A small robot picks up foam blocks of up to 50 g. This is the moving half of its gripper, 2,000 a year.

Take the jaw's axis as y, with x towards the fixed fingers and z up, hand hanging and jaw at its zero angle. From there it swings 28° towards the fingers and 42° away.

The jaw rides on two 20 mm discs that face outward at y = ±19.5. Each has an 8 mm recess and four screw holes on a 14 mm circle, lying on the x and z directions. One disc drives, with 1.2 N·m at stall, and is tapped M2; the other idles, and takes 1.7 mm thread-forming screws. The forearm's cheeks fill the space up to y = ±19.

Between the discs, the drive's case reaches x = -13.2 above the axis, and x = -10.5, z = -10 below it.

Opposite, a wall at x = 18.5 ends at z = -29.5 in two fingers that slant 23° inward for 26 mm, with a 15 mm gap between them.

The jaw has to straddle the drive and reach down to meet two fingers. A fork of 1.5 mm aluminium 5052-H32 does both, laser cut and folded: two cheeks on the discs, a cross plate between them and a thumb at its lower edge.

The cheeks are 39 mm apart and pass outside the forearm with 0.5 mm to spare. The cross plate's inner face is at x = -17. Its nearest corner turns at a radius of 19.7 mm, clear of the drive's lower corner at 14.5 mm.

The thumb is 13 mm wide and faces the 15 mm gap between the fingers, but doesn't enter it: swung in by 28°, its tip stops 2.2 mm short of their inner faces. To be held, a piece must be thicker than that and wide enough to bridge the gap. The thumb is 15 mm long and bent 20° towards the object.

Its tip is 45 mm from the axis, on a line 35° off the thumb's own. A push square to the thumb there has a lever of 45 x cos 35° = 37 mm, so a stalled drive presses with 1,200 / 37 = 32.4 N. At the thumb's root that gives 32.4 x 15 / (13 x 1.5² / 6) = 100 MPa, just over half the sheet's yield of 193 MPa. Three 4 mm holes pierce the cross plate.

CAD program (FreeCAD, mm):

```python
"""Jaw."""

from math import cos, radians, sin
import FreeCAD as App
import Part
from FreeCAD import Vector

X, Y, Z = Vector(1, 0, 0), Vector(0, 1, 0), Vector(0, 0, 1)
BOTH = (-1, 1)
T = 1.5
R = T
M2_CLEAR = 2.2
HORN_R = 10
HORN_PCD = 14
HORN_EYE = 8
FORK = 19.5
JAW_X = -18.5
THUMB_BEND = 20


def outline(points, y, t=T):
    """A wall from y to y + t with corners (x, z) or (x, z, radius)."""
    corners = [Vector(p[0], y, p[1]) for p in points]
    wall = Part.Face(Part.makePolygon(corners + corners[:1])).extrude(Y * t)
    for point, corner in zip(points, corners):
        if len(point) > 2:
            middle = corner + Y * (t / 2)
            edges = [e for e in wall.Edges if (e.CenterOfMass - middle).Length < 1e-4]
            wall = wall.makeFillet(point[2], edges)
    return wall


def horn_circle(turn=0):
    return [(HORN_PCD / 2 * cos(radians(turn + a)), HORN_PCD / 2 * sin(radians(turn + a))) for a in (0, 90, 180, 270)]


def horn_holes():
    """The eye and four screw holes that meet a horn or an idler, through both walls."""
    start, length = -FORK - 2 * T, 2 * (FORK + 2 * T)
    eye = Part.makeCylinder(HORN_EYE / 2, length, Vector(0, start, 0), Y)
    screws = [Part.makeCylinder(M2_CLEAR / 2, length, Vector(x, start, z), Y) for x, z in horn_circle()]
    return [eye, *screws]


def fold(at, run, rise, length, angle=90, t=T):
    """A bend. It starts at the point `at` of the inner face, where the wall ends in the direction `run`, and turns toward `rise`."""
    along = run.cross(rise)
    corners = [at + along * (s * length / 2) - rise * h for s, h in ((-1, 0), (1, 0), (1, t), (-1, t))]
    section = Part.Face(Part.makePolygon(corners + corners[:1]))
    return section.revolve(at + rise * t, along, angle)


face, flat, top, end = JAW_X + T, FORK - R, -10, -29

jaw = Part.makeBox(T, 2 * flat, top - end, Vector(JAW_X, -flat, end))
jaw = jaw.cut([Part.makeCylinder(2, 3 * T, Vector(JAW_X - T, y, -19), X) for y in (-8, 0, 8)])

parts = []
for s in BOTH:
    parts.append(fold(Vector(face, s * flat, (top + end) / 2), Y * s, X, top - end))

for y in (-FORK - T, FORK):
    parts.append(outline([(face + R, end), (face + R, top + 1), (-13, -3, 2), (0, 0), (-3, -8.5), (-9, -12, 4), (-10.5, -25, 2)], y))
    parts.append(Part.makeCylinder(HORN_R - 0.2, T, Vector(0, y, 0), Y))

# The thumb is drawn straight down, then turned about the hinge of its bend
parts.append(fold(Vector(face, 0, end), -Z, X, 13, THUMB_BEND))
thumb = Part.makeBox(T, 13, 15, Vector(JAW_X, -6.5, end - 15))
tips = [e for e in thumb.Edges if abs(e.Length - T) < 1e-4 and e.CenterOfMass.z < end - 14]
thumb = thumb.makeFillet(3, tips)
parts.append(thumb.rotated(Vector(face + R, 0, end), -Y, THUMB_BEND))

jaw = jaw.multiFuse(parts).cut(horn_holes()).removeSplitter()

result = jaw
Part.show(result)
```
